Where the lead leaves a small servo's plastic case, it needs a seal and protection against sharp bends.
- The lead is three round cores of 1.2 mm, side by side.
- The opening is 5.3 wide and 2.8 high, centred on a seam between two case pieces. The wall is 1.2 mm thick above the seam and 1.4 below.
- The part slides into the upper piece's notch first; the lower piece then closes over it.
- Inside, the lower piece's floor is level with the opening's lower edge; above and beside it there is free wall.
- Outside, up to 8 mm from the wall is free.
- Dust, grease, vibration, −10 to 45 °C.
- 20,000 a year.

The two case pieces can do the clamping. The neck is 3.3 mm high for an opening of 2.8, so closing the case squeezes it by 0.5 onto the cores and seals both wall and lead. That calls for rubber, and nitrile stands the grease. A side core in the mould forms the flat 3.6 × 1.2 passage.

Outside, a 6.6 × 4.4 flange covers the opening's edges. A boot runs on for 5.6 mm and tapers, so that the lead bends gradually instead of at the wall.

Inside, a 1 mm keeper stops the part from being pulled out. It is wider than the opening and rises 0.8 above it, but its lower edge is level with the opening, because the case's floor lies there. The neck's length of 1.3 is the mean of the two walls; the rubber takes up the difference.

CAD program (CadQuery, mm):

```python
"""Grommet. Along z outward from the case's outer face; y = 0 is the seam, and +y points down, toward the lower case piece."""

import cadquery as cq

WALL = 1.3
CORE_D = 1.2
FLANGE_W, FLANGE_H, FLANGE_T, FLANGE_R = 6.6, 4.4, 1.4, 0.5
BOOT_W, BOOT_H, BOOT_L, BOOT_R, BOOT_TAPER = 5.7, 3.3, 5.6, 1.2, 2.5
NOTCH_W, NOTCH_H, NECK_SQUEEZE, KEEPER_T = 5.3, 2.8, 0.5, 1


def rounded_rect(width, height, radius):
    return cq.Sketch().rect(width, height).vertices().fillet(radius)


flange = (
    cq.Workplane("XY")
    .placeSketch(rounded_rect(FLANGE_W, FLANGE_H, FLANGE_R))
    .extrude(FLANGE_T)
)
boot = (
    cq.Workplane("XY", origin=(0, 0, FLANGE_T))
    .placeSketch(rounded_rect(BOOT_W, BOOT_H, BOOT_R))
    .extrude(BOOT_L, taper=BOOT_TAPER)
)

# The case squeezes the neck on the lead; the keeper bears on the wall from inside
neck = cq.Workplane("XY").rect(NOTCH_W, NOTCH_H + NECK_SQUEEZE).extrude(-WALL)
keeper_h = (NOTCH_H + FLANGE_H) / 2
keeper = (
    cq.Workplane("XY", origin=(0, NOTCH_H / 2 - keeper_h / 2, -WALL))
    .placeSketch(rounded_rect(FLANGE_W, keeper_h, FLANGE_R))
    .extrude(-KEEPER_T)
)

lead_passage = (
    cq.Workplane("XY")
    .slot2D(3 * CORE_D, CORE_D)
    .extrude(FLANGE_T + BOOT_L, both=True)
)

result = flange.union(boot).union(neck).union(keeper).cut(lead_passage)
```
